Each end of a pool robot's two brush rollers runs on a short axle. It joins the roller's hub, inside the side frame, to a pulley outside.

Take the hub's outer face as 0. The acetal bush in the frame runs from 0.7 to 15.5, with a 10.3 mm bore and only water to lubricate it. The pulley begins at 16.5. Hub and pulley are acetal. Each has a seat 22.5 deep, at its mouth round 10.02 mm with two flats 6.62 apart, narrowing by 0.55° a side. Behind each seat is a 2.5 mm floor with a 4.5 mm hole.

The drive belt pulls the pulley sideways with up to 250 N at 20.8, and the stretched track beside it with about 50 N at 36.3. The stall torque is 4.5 N·m, in both directions. Pulley and hub must come off for service. Salt and chlorine; 80,000 a year.

The axle is turned from 316 bar, since it runs wet in salt water. Its length is 16.5 + 2 × 22.5 = 61.5 mm.

The belt acts 12.7 mm beyond the bush's middle and the track 28.2 mm, so the moment is 250 × 12.7 + 50 × 28.2 = 4,600 N·mm. The weakest place is the flatted section at the hub's face, with a section modulus of about 64 mm³: some 72 MPa. The torque adds about 47 MPa of shear there. Together that is √(72² + 3 × 47²) = 109 MPa, about half of the steel's yield strength of 205 MPa. But the bending reverses at every turn, in salt water and at the square corners where the flats end. This sum doesn't cover fatigue there, so a long run in salt water at full belt pull must.

Two milled flats at each end carry the torque. The ends taper by the same 0.55° as the moulded seats, so that they bear along their whole length once drawn home. For that they have to be wider than the seats. With ends of 10 mm, 6.6 mm across the flats, the axle's shoulders and tips would stop it with 0.01 mm free on every side, and the flats would rock when the torque reverses. So the ends are 10.06 mm round and 6.66 mm across the flats at the shoulder, 0.02 mm a side more than the seats' mouths. They then stick about 2 mm short of home and are drawn in the rest of the way. An M4 screw through each seat's floor does that. So slim a taper then holds by itself, even without the screw. To undo the joint, the screw is loosened by 3 mm, and a puller that grips the pulley or hub presses on its head and pushes the axle out. The threads are 11.5 deep. Their holes end well short of the highly loaded section.

The journal between the seats is 10.06 mm too, which leaves it 0.24 mm of play in the bush. It is ground, because a rough one would wear the acetal bush.

The part in CadQuery (millimetres):

```python
"""Stub axle. Two flats and a tapped hole at each end, and the journal between them. z = 0 is the end inside the hub, so the hub's outer face lies at z = 22.5"""

import math
import cadquery as cq

WALL = 2.5
BORE_DRAFT = 0.55
TUBE_X = 160.5
HUB_X = TUBE_X + WALL
AXLE_D, AXLE_FLAT, AXLE_SEAT, CHAMFER = 10.06, 3.33, 22.5, 0.5  # the ends are 0.02 a side larger than their moulded seats
TAP_D, TAP_DEPTH, CORE_D, CORE_DEPTH = 4, 11.5, 3.3, 14.5  # M4 in the shafts' ends
PULLEY_X = 179.5
AXLE_L = PULLEY_X - HUB_X + 2 * AXLE_SEAT


def tan(degrees):
    return math.tan(math.radians(degrees))


def turned(points):
    """Revolves an outline of (radius, z) about z."""
    return cq.Workplane("XZ").polyline(points).close().revolve(360, (0, 0, 0), (0, 1, 0))


def flatted(plane, d, flat):
    """A round with two flats, that far from its axis."""
    r = d / 2
    y = math.sqrt(r**2 - flat**2)
    return (
        plane.moveTo(flat, -y)
        .lineTo(flat, y)
        .threePointArc((0, r), (-flat, y))
        .lineTo(-flat, -y)
        .threePointArc((0, -r), (flat, -y))
        .close()
    )


def axle_end(shoulder, length, d=AXLE_D, flat=AXLE_FLAT):
    """A shaft's end with two flats. It tapers as its moulded seat does, so that it bears all along when the screw draws it home in a slightly tighter seat."""
    tip, r = shoulder + length, d / 2 - length * tan(BORE_DRAFT)
    envelope = turned([(0, shoulder), (d, shoulder), (d, tip - (d - r + CHAMFER)), (r - CHAMFER, tip), (0, tip)])
    plane = cq.Workplane("XY", origin=(0, 0, shoulder))
    return flatted(plane, d, flat).extrude(length, taper=BORE_DRAFT).intersect(envelope)


def tapped_hole(z):
    """An M4 hole down from a shaft's end, with the drill's point."""
    point = CORE_D / 2 / tan(70)
    return turned([
        (0, z),
        (TAP_D / 2, z),
        (TAP_D / 2, z - TAP_DEPTH),
        (CORE_D / 2, z - TAP_DEPTH),
        (CORE_D / 2, z - CORE_DEPTH),
        (0, z - CORE_DEPTH - point),
    ])


end = axle_end(AXLE_L - AXLE_SEAT, AXLE_SEAT).cut(tapped_hole(AXLE_L))

result = (
    cq.Workplane("XY", origin=(0, 0, AXLE_SEAT))
    .circle(AXLE_D / 2)
    .extrude(AXLE_L - 2 * AXLE_SEAT)
    .union(end)
    .union(end.mirror("XY", (0, 0, AXLE_L / 2)))
)
```
